- Carries one rotor of a small folding quadcopter; swings 112° by hand. 100,000 a year.
- Datum: hinge axis, x toward the motor, z up. Another rotor folds in just below z 0.
- Hinge: tapered 3.8 mm post; seat at z 3.4, shoulder at z 9.05.
- The body's shell covers the hinge. Its edge, at z 10.6, crosses the open arm at x 3 to 8, and the folded arm aslant, from x 3 at y -4.6 to x 20 at y 4.6, where it lies at z 11.1 from x 12 on.
- Motor axis at x 73.2: three M1.6 x 4 screws from below on a 9 mm circle, thread 2 deep, through a light ring's 1.0 floor (skirt 15.5 across).
- Five wires, three of 0.9 mm from the motor and two of 0.5 mm from the light board, run to the hinge and leave upward beside the post.
- A cover closes the underside: 1.4 tapping screws at x 30 and 59.2. Its spigot, 15.5 across, reaches up to the motor deck and passes knocks on a landing leg into the arm. It holds a 13 mm light board, top at z 1.8, which lights the ring through the deck at two places, 5.2 mm from the motor axis and 62° to either side of x.
- A spring nose, 1.5 radius, presses toward the axis with 10 to 18 N, from 209° (open) or 97° (folded) anticlockwise from x. It must pull the arm onto the body's stops, which meet its sides 4.6 mm from the centreline.
- Load: 10 N sideways at the motor.

The push makes 10 x 73.2 = 732 N mm at the hinge, and the arm must also hide five wires. I mould it in PC-ABS as a channel open from below, 9.2 x 10.8 mm with 1.1 walls, so a plain two-plate mould forms it.

Toward the hinge the underside ramps up to z 3.4 and the top steps down to 8.9, to fit between seat and shoulder. In this 5.5 mm high neck the channel narrows to about 4.5 mm, which leaves sides over 2 mm thick. They alone see 732 x 4.5 / 292 = 11 MPa, well below yield.

The knuckle is 9.6 across with a 4.0 bore. Its two notches, 0.8 deep, lie 4° past the stops, so the spring still pulls when the arm has arrived. A window beside the bore lets the wires out.

The motor deck is 1.1 thick: with the ring's floor, 1.9 of the screw remains for the 2 mm thread. Bosses at x 30 and 59.2 take the cover's screws.

CAD program (FreeCAD, mm):

```python
"""Front arm right."""

import math
import FreeCAD as App
import Part
from FreeCAD import Vector

WALL = 1.1  # shells and arms
THIN = 1.0  # covers, small housings and ribs
DRAFT = 1.0
FIT = 0.2
RIB_DRAFT = 0.6
SMALL = 1.4
PILOT, LEAD_IN = 0.8, 0.3  # pilot hole over screw diameter; chamfer at its mouth
SMALL_BOSS = 3.2
BOARD = 0.8
ARM_LENGTH, ARM_HEIGHT, ARM_EDGE = 73.2, 10.8, 1.3
NECK_LOW, NECK_HIGH = 3.4, 8.9
FOLD = 112
FRONT = dict(sweep=-29, way=1, half=4.6, ramp=(10.6, 17), step=(7, 16.5))
STEP_RUN = 3.5  # length of the slope from the neck up to the arm's top
KNUCKLE_R, HUB_R = 4.8, 2.9
NOTCH_R, NOTCH_DEPTH, NOTCH_PAST = 1.6, 0.8, 4  # detent notches, each a few degrees past its stop
WIRE_WINDOW, THROAT = 1.4, 2.2  # beside the hub; half width of the channel in the neck
PIVOT_D = 3.8
PIVOT_DRAFT = 0.55
COVER_SCREWS = (30, ARM_LENGTH - 14)
DIMPLE = 2.3  # height of a cover's screw seat
POD_R, POD_HEIGHT, POD_ROOM_R = 9.0, 9.0, 7.85
DECK_LOW, DECK_HIGH = 5.5, 6.6
RING_R = 9.4
LIGHT_BOARD_R = 6.5
LIGHT_R = 5.2
LIGHT_ANGLE = 62
LEAD_HOLE, LEAD_R = 3.4, 4.7  # way of the motor wires through the deck
MOTOR_BOLT_R = 4.5
MOTOR_SCREW = 1.6


def tan(degrees):
    return math.tan(math.radians(degrees))


def turned(u, v, degrees):
    a = math.radians(degrees)
    return u * math.cos(a) - v * math.sin(a), u * math.sin(a) + v * math.cos(a)


def inset(points, by):
    """An anticlockwise outline, moved inward."""
    out = []
    for a, b, c in zip(points[-1:] + points[:-1], points, points[1:] + points[:1]):
        p = Vector(b[0] - a[0], b[1] - a[1], 0)
        q = Vector(c[0] - b[0], c[1] - b[1], 0)
        p.normalize()
        q.normalize()
        way = (p + q) * (by / (1 + p.dot(q)))
        out.append((b[0] - way.y, b[1] + way.x))
    return out


def ring(points, z):
    return Part.makePolygon([Vector(x, y, z) for x, y in points + points[:1]])


def tapered(points, tip, root, draft=RIB_DRAFT):
    """A rib or pocket along z that has this outline at its tip and widens toward its root."""
    wide = inset(points, -abs(root - tip) * tan(draft))
    return Part.makeLoft([ring(points, tip), ring(wide, root)], True, True)


def block(x0, x1, y0, y1, tip, root, draft=RIB_DRAFT):
    return tapered([(x0, y0), (x1, y0), (x1, y1), (x0, y1)], tip, root, draft)


def pin(at, d, tip, root, draft=RIB_DRAFT):
    """A boss or hole along z, d across at its tip and widening toward its root."""
    base, way, length = Vector(at[0], at[1], tip), Vector(0, 0, root - tip), abs(root - tip)
    if draft:
        return Part.makeCone(d / 2, d / 2 + length * tan(draft), length, base, way)
    return Part.makeCylinder(d / 2, length, base, way)


def bore(at, d, mouth, floor, draft=0):
    """A hole along z, d across at its mouth, where it has a lead-in."""
    way = math.copysign(1, floor - mouth)
    return pin(at, d, mouth, floor, -draft).fuse(pin(at, d - 0.1, mouth + way * (LEAD_IN + 0.1), mouth, 35))


def along(profile, y0, way):
    """A front profile (x, z) at y0, drawn out along a vector."""
    points = [Vector(x, y0, z) for x, z in profile + profile[:1]]
    return Part.Face(Part.makePolygon(points)).extrude(way)


def underside(arm):
    """The arm's lower edge seen from the side, as (x, z)."""
    a, b = arm["ramp"]
    return [(-25, NECK_LOW), (a, NECK_LOW), (b, 0), (ARM_LENGTH + 30, 0)]


def below_arm(arm):
    return along(underside(arm) + [(ARM_LENGTH + 30, -50), (-25, -50)], -30, Vector(0, 60, 0))


def above_neck(arm, drop=0.0):
    """What is taken off the arm's top at the neck; its slanted step follows the shell's edge."""
    near, far = arm["step"]
    rise = ARM_HEIGHT - NECK_HIGH
    low, high = NECK_HIGH - drop, NECK_HIGH + 2 * rise - drop
    u = near - (far - near) / 2 + 0.6 * drop
    profile = [(-40, low), (u, low), (u + 2 * STEP_RUN, high), (-40, high)]
    return along(profile, -2 * arm["half"], Vector(2 * (far - near), 4 * arm["half"], 0))


def beam(half, low, high, edge, x0, x1):
    def lean(z):
        return half - z * tan(DRAFT)

    section = [(-lean(low), low), (lean(low), low), (lean(high), high), (-lean(high), high)]
    points = [Vector(x0, y, z) for y, z in section + section[:1]]
    bar = Part.Face(Part.makePolygon(points)).extrude(Vector(x1 - x0, 0, 0))
    top = [e for e in bar.Edges if e.CenterOfMass.z > high - 0.01 and abs(e.CenterOfMass.y) > 0.1]
    return bar.makeFillet(edge, top)


def channel_plan(arm, start, narrow, wide):
    """The channel seen from below: narrow in the neck, where the arm needs thick sides."""
    side = [(start, narrow), (arm["ramp"][0] - 1, narrow), (arm["ramp"][1] + 1, wide), (ARM_LENGTH, wide)]
    return [(u, -v) for u, v in side] + side[::-1]


def pod_places(radius, angles):
    return [(ARM_LENGTH + x, y) for x, y in (turned(radius, 0, a) for a in angles)]


MOTOR_BOLTS = (0, 120, 240)


def build_arm(arm):
    pod, half = (ARM_LENGTH, 0), arm["half"]
    origin, up = Vector(0, 0, 0), Vector(0, 0, 1)

    link = beam(half, 0, ARM_HEIGHT, ARM_EDGE, 0, ARM_LENGTH - 4)
    link = link.cut(above_neck(arm))
    # the knuckle's seam lies inside the arm
    link = link.fuse(pin((0, 0), 2 * KNUCKLE_R, NECK_HIGH, NECK_LOW, 0.55).rotated(origin, up, 180))
    link = link.fuse(pin(pod, 2 * POD_R - 0.2, POD_HEIGHT, 0, 0.7)).removeSplitter()
    link = link.cut(below_arm(arm))
    link = link.cut(pin(pod, 2 * RING_R + 0.2, POD_HEIGHT, ARM_HEIGHT + 1))  # seat of the light ring
    link = link.cut(pin(pod, 2 * POD_ROOM_R, DECK_HIGH, ARM_HEIGHT)).removeSplitter()

    # wire channel, open from below
    channel = beam(half - WALL, -1, ARM_HEIGHT - WALL, 0.6, HUB_R, ARM_LENGTH - RING_R - 1.2).cut(above_neck(arm, WALL))
    channel = channel.common(block(HUB_R + 0.05, ARM_LENGTH - RING_R - 1.4, -half, half, ARM_HEIGHT, -2))
    channel = channel.common(tapered(channel_plan(arm, 0, THROAT, half - WALL + 0.1), ARM_HEIGHT, -2))
    link = link.cut(channel)
    link = link.cut(beam(half - WALL, -1, DECK_LOW, 0.5, ARM_LENGTH - 13, ARM_LENGTH))
    link = link.cut(pin(pod, 2 * POD_ROOM_R, DECK_LOW, -1)).removeSplitter()
    link = link.cut(bore((0, 0), PIVOT_D + FIT, NECK_LOW, ARM_HEIGHT, PIVOT_DRAFT))
    link = link.cut(block(HUB_R + 0.1, HUB_R + WIRE_WINDOW + 0.1, -THROAT, THROAT, NECK_HIGH - 1.9, ARM_HEIGHT, 0))

    for fold in (-NOTCH_PAST, FOLD + NOTCH_PAST):  # detent notches, open and folded
        notch = pin((KNUCKLE_R - NOTCH_DEPTH + NOTCH_R, 0), 2 * NOTCH_R - 0.08, NECK_LOW - 0.5, NECK_HIGH + 0.5, 0.55)
        link = link.cut(notch.rotated(origin, up, 180 - arm["sweep"] - arm["way"] * fold))

    # cover bosses, pins over the light board, and the deck's holes
    for u in COVER_SCREWS:
        link = link.fuse(pin((u, 0), SMALL_BOSS, DIMPLE, ARM_HEIGHT - 0.5))
        link = link.cut(bore((u, 0), SMALL * PILOT, DIMPLE, ARM_HEIGHT - WALL))
    for at in pod_places(LIGHT_BOARD_R - 0.9, (36, -36, 150, -150)):
        link = link.fuse(pin(at, 1.3, THIN + BOARD + FIT / 2, DECK_LOW + 0.3))
    holes = [(at, MOTOR_SCREW + 0.2) for at in pod_places(MOTOR_BOLT_R, MOTOR_BOLTS)]
    holes += [(pod, 3.8), ((ARM_LENGTH - LEAD_R - 0.3, 0), LEAD_HOLE)]
    holes += [(at, 2.2) for at in pod_places(LIGHT_R, (LIGHT_ANGLE, -LIGHT_ANGLE))]
    for at, d in holes:
        link = link.cut(pin(at, d, DECK_LOW - 0.2, DECK_HIGH + 0.2, 0))
    return link.removeSplitter()


def make_front_arm_right():
    return build_arm(FRONT)


result = make_front_arm_right()
Part.show(result)
```
